A small boat's plastic deck is screwed down on its hull, and this seal keeps rain and spray out of the joint. The deck comes off only for repairs.

- The hull's flange has a groove 4.5 mm wide and 1.3 mm deep. The deck's flange is flat and closes on it face to face.
- The groove's middle runs 5.75 mm inside the hull's outline. From the bow tip, that outline is 206 mm wide at 4 mm, 262 mm wide from 82 mm on, and ends square at 396 mm.
- Twelve M3 screws stand on the outline, up to 176 mm apart. Their holes reach 2.3 mm inward.
- The deck's flange is only 2 mm thick, so the seal must not lift it between screws.
- Fresh water, sun, up to 30 °C.
- 60 a year.

A thin flange with screws up to 176 mm apart calls for a soft seal. I take closed-cell silicone sponge, 2 mm thick. The groove squeezes it to 1.3 mm, or 35 %, at about 30 kPa. Over a length of some 1,220 mm and a width of 3.5 mm that is 1,220 x 3.5 x 0.03 = 128 N, or 11 N for each screw. A solid rubber cord would push much harder.

The strip is 3.5 mm wide in a 4.5 mm groove, so it drops in with 0.5 mm to spare on each side. Its outer edge lies 4 mm inside the outline, which keeps it 1.7 mm clear of the screw holes. No hole has to be cut or sealed.

It is laser-cut as one closed ring, about 384 x 254 mm, so there is no butt joint to leak. At 60 a year a cutting die isn't needed.

CAD program (FreeCAD, mm):

```python
"""Deck gasket."""

import math
import FreeCAD as App
import Part
from FreeCAD import Vector

LENGTH = 400
BEAM = 262
FLANGE = 4
BOW_Y, STERN_Y = FLANGE, LENGTH - FLANGE
BOW_W, FLARE_Y, BOW_R, STERN_R = 206, 82, 5, 2.5
GROOVE_IN = 5.75
DECK_GASKET_W = 3.5
GASKET_T = 2


def tan(angle):
    return math.tan(math.radians(angle))


def both_sides(half):
    return [*half, *[(-x, y) for x, y in reversed(half)]]


def upright_edges(shape, y):
    return [e for e in shape.Edges
            if e.BoundBox.ZLength > GASKET_T / 2 and abs(e.CenterOfMass.y - y) < 0.001]


def plan(inset, z, round_stern=True):
    """The outline of the body at the deck joint, moved in by inset."""
    flare = math.degrees(math.atan((BEAM - BOW_W) / 2 / (FLARE_Y - BOW_Y)))
    half = [
        (BOW_W / 2 - inset * tan(45 - flare / 2), BOW_Y + inset),
        (BEAM / 2 - inset, FLARE_Y + inset * tan(flare / 2)),
        (BEAM / 2 - inset, STERN_Y - inset),
    ]
    points = [Vector(x, y, z) for x, y in both_sides(half)]
    outline = Part.Face(Part.makePolygon(points + points[:1])).extrude(Vector(0, 0, GASKET_T))
    outline = outline.makeFillet(max(BOW_R - inset, 2), upright_edges(outline, BOW_Y + inset))
    if round_stern:
        outline = outline.makeFillet(max(STERN_R - inset, 1), upright_edges(outline, STERN_Y - inset))
    return outline


def band(outer, inner, z):
    """A strip that follows the deck joint, between two insets."""
    return plan(outer, z).cut(plan(inner, z))


gasket = band(GROOVE_IN - DECK_GASKET_W / 2, GROOVE_IN + DECK_GASKET_W / 2, 0)

result = gasket
Part.show(result)
```
